This rear shell encloses the mast of a gun lift, from the drive box up. Positions are from the mast's axis and the box top. Two lugs, welded inside its side walls, are screwed to the box and hold its foot. A separate front cover, 230 mm wide, completes the column. The carriage reaches 86 mm behind the axis and 101 mm sideways; its crossplate passes 77 mm ahead, outside the shell, and rubber slot seals land 97 mm either side of centre. The chain reaches 2,183 mm high.

The head's rear flange lies 91.5 mm behind, with M6 threads 25 mm either side at 2,043 mm. A control housing needs M5 threads 52 mm either side at 199 and 394 mm. Hose brackets need four M5 threads a side: 51 and 71 mm behind at 1,023 mm, and 38 and 53 mm behind at 263 mm. Cable glands with 21 mm nuts enter the rear, 84 mm to the right, at 422, 452 and 482 mm. Loads are a few kilograms; 120 a year.

The mast carries the lift's loads, so this shell only has to enclose it and hold light equipment. One sheet of 1.5 mm DC01, laser-cut and folded four times, does that without a long seam.

It is 230 mm wide, to match the cover, and 2,190 mm high, 7 mm above the chain. The back lies against the head's flange, which leaves 5.5 mm behind the carriage. The front edges turn inward by 18 mm. These lips stiffen the long free edges and end 97 mm from the centre, where the seals need something to rest on. Their faces lie 75 mm ahead, 2 mm behind the moving crossplate.

Thin sheet holds no thread, so the M5 positions are 6.4 mm holes for pressed-in nuts. The two head screws get 8 mm holes for M6, because a tall folded shell needs some adjustment. The three cable holes are 22 mm, enough to clear the glands' nuts.

CAD program (FreeCAD, mm):

```python
"""Column body. z = 0 is the box top and +y the rear; the mast's axis stands at x = 0, y = -38.
Heights among the constants count from the floor, 320 below the box top."""

import FreeCAD as App
import Part
from FreeCAD import Vector

SIDES = (1, -1)
RIGHT = Vector(1, 0, 0)
BACK = Vector(0, 1, 0)
CLINCH_HOLE = {3: 4.2, 4: 5.4, 5: 6.4, 6: 8.7}
BODY_T = 1.5
PLINTH_TOP = 95
BOX_H = 225
BOX_TOP = PLINTH_TOP + BOX_H
HEIGHT = 2510
COLUMN_W = 230
COLUMN_SEAM = -113
COLUMN_BACK = 55
COLUMN_H, WALL_X, COLUMN_R = HEIGHT - BOX_TOP, COLUMN_W / 2, 3
LIP_W = 18
BODY_SCREWS = [(s * 25, 2363) for s in SIDES]
FIXED_END = (43, 1343)
LOWER_Z = 583
UPPER_YS = (13, 33)
LOWER_YS = (0, 15)
DOOR_Z = 609
HOUSING_HOLES = [(s * 52, z) for s in SIDES for z in (-90, 105)]
SENSOR_WAYS = [(84, z) for z in (742, 772, 802)]


def rounded_block(inset, r):
    """The column's full block, drawn in by inset at the four sides, with its upright edges rounded."""
    block = Part.makeBox(
        COLUMN_W - 2 * inset,
        COLUMN_BACK - COLUMN_SEAM - 2 * inset,
        COLUMN_H,
        Vector(-WALL_X + inset, COLUMN_SEAM + inset, 0),
    )
    upright = [e for e in block.Edges if abs(e.CenterOfMass.z - COLUMN_H / 2) < 1e-3]
    return block.makeFillet(r, upright)


def holes(axis, d, start, end, at):
    """Cylinders along x or y; the points give the other two coordinates, in order."""
    if axis == "x":
        return [Part.makeCylinder(d / 2, end - start, Vector(start, y, z), RIGHT) for y, z in at]
    return [Part.makeCylinder(d / 2, end - start, Vector(x, start, z), BACK) for x, z in at]


def shifted(points, by):
    return [(u + by[0], v + by[1]) for u, v in points]


def bracket_screws():
    return [(y, FIXED_END[1]) for y in UPPER_YS] + [(y, LOWER_Z) for y in LOWER_YS]


lip, wall = WALL_X - LIP_W, (COLUMN_BACK - BODY_T, COLUMN_BACK)
body = rounded_block(0, COLUMN_R + BODY_T).cut(rounded_block(BODY_T, COLUMN_R))

# the open front between the lips
body = body.cut(Part.makeBox(2 * lip, 2 * BODY_T, COLUMN_H, Vector(-lip, COLUMN_SEAM, 0)))

cutters = holes("x", CLINCH_HOLE[5], -WALL_X, WALL_X, shifted(bracket_screws(), (0, -BOX_TOP)))
cutters += holes("y", CLINCH_HOLE[5], *wall, shifted(HOUSING_HOLES, (0, DOOR_Z - BOX_TOP)))
cutters += holes("y", 8, *wall, shifted(BODY_SCREWS, (0, -BOX_TOP)))
cutters += holes("y", 22, *wall, shifted(SENSOR_WAYS, (0, -BOX_TOP)))  # clear of the glands' nuts
for cutter in cutters:
    body = body.cut(cutter)

result = body
Part.show(result)
```
